One of two hinge eyes at the rear of a toy cockpit canopy.

- The eye turns on a snap pin with sprung legs, made for a 4.9 mm hole through 7.8 mm of material, with counterbores 6.2 x 0.8 mm at both ends.
- Square to that hole, in its mid-plane, comes the canopy's cross axle: 4.7 mm across, arms 1.8 mm. Its tip lies 4.1 mm from the hinge axis, and the next piece on it begins 12.1 mm from the axis.
- The axle must not turn in the eye, and must stay in when the toy's 4.1 N (420 g) hangs on it lengthwise.
- Pushed together by hand, 25 N at most.
- The canopy swings through 128 degrees.
- Annual need: 100,000.

The two joints cross, so the piece is a hub with one limb. The hub is 7.4 mm in diameter and 7.8 mm thick, with the pin hole through it. The limb is 7.2 mm in diameter and ends 11.9 mm from the hinge axis, just short of the next piece.

The socket is 7.9 mm deep. Its floor lies 4.0 mm from the axis, so the axle's tip just clears it and 1.5 mm of wall remains before the pin hole. The cross shape stops turning. It grips 0.04 mm on the tips of one arm, for an expected 6 to 20 N; the lower end leaves only 1.9 N over the toy's 4.1 N, so this is to be tested.

Four flutes along the limb remove the thick corners between the axle's arms and leave 0.8 to 1.4 mm beside them. ABS then cools without deep sinks. The piece is injection moulded with one slide for the socket.

The part in OpenSCAD (millimetres):

```openscad
// End connector.

$fn = 96;

U = 8;  // hole pitch
THICK = 7.8;  // a piece of one module, along its holes
WIDE = 7.4;  // a beam, across its holes
HOLE = 4.9;  // pin hole of the system
HOLE_LAND = 2.4;  // it is straight this far to each side of its middle
CBORE = 6.2;
CBORE_DEEP = 0.8;
DRAFT = 0.8;
PLAY = 0.06;
AXLE = 4.7;  // cross axle of the system
AXLE_ARM = 1.8;
AXLE_GRIP = 0.04;  // a cross bore bears only on the tips of one arm and springs oval: an axle slides in with 6 to 20 N
TUBE = 7.2;  // connectors, sleeves and elbows
SOCKET_REACH = 11.9;  // from a connector's hub to its mouth
FLUTE = [1.7, 2.35];  // inner corner of the four flutes along a socket
eps = 0.01;

// By how much a drafted wall leans over that height.
function lean(high) = abs(high) * tan(DRAFT);

// The arm along y is shorter by short.
module cross_section(size, arm, short = 0) {
    offset(r = -0.4) offset(delta = 0.4)
        for (a = [[size, 0], [size - short, 90]])
            rotate(a[1])
                intersection() {
                    square([2 * size, arm], center = true);
                    circle(d = a[0]);
                }
}

// Clear of the axle but for two tips.
module bore_section() {
    cross_section(AXLE + PLAY, AXLE_ARM + PLAY, PLAY + AXLE_GRIP);
}

// A pin hole with both counterbores, about the origin along z: a straight land in the middle, and draft beyond it.
module pin_hole(deep = THICK) {
    half = deep / 2;
    floor_z = half - CBORE_DEEP;
    upper = [
        [HOLE / 2, HOLE_LAND],
        [HOLE / 2 + 2 * lean(floor_z - HOLE_LAND), floor_z],
        [CBORE / 2 - 3 * lean(CBORE_DEEP), floor_z],
        [CBORE / 2, half],
        [CBORE / 2, half + CBORE_DEEP],
        [0, half + CBORE_DEEP]
    ];
    lower = [for (i = [len(upper) - 1 : -1 : 0]) [upper[i][0], -upper[i][1]]];
    rotate_extrude() polygon(concat(lower, upper));
}

// A bore that grips a cross axle, about the origin along z.
module cross_bore(deep) {
    linear_extrude(deep, center = true) bore_section();
}

// A round boss along z, drafted from its middle.
module hub(d = WIDE, long = THICK) {
    end_r = d / 2 - 1.6 * lean(long / 2);
    rotate_extrude()
        polygon([[0, -long / 2], [end_r, -long / 2], [d / 2, 0], [end_r, long / 2], [0, long / 2]]);
}

// One limb of a connector, from z = 0 up.
module fluted_limb() {
    difference() {
        cylinder(d = TUBE, h = SOCKET_REACH);
        translate([0, 0, SOCKET_REACH + 0.8 - U])
            linear_extrude(U - 0.8 + eps)
                for (x = [-1, 1], y = [-1, 1])
                    translate([x * (FLUTE[1] + TUBE / 2), y * (FLUTE[0] + TUBE / 2)])
                        square(TUBE, center = true);
    }
}

// A hub with a pin hole along z, and an axle socket toward +x.
module end_connector() {
    difference() {
        union() {
            hub();
            rotate([0, 90, 0]) fluted_limb();
        }
        translate([SOCKET_REACH, 0, 0])
            rotate([0, 90, 0]) cross_bore(2 * U - 0.2);
        pin_hole();
    }
}

end_connector();
```
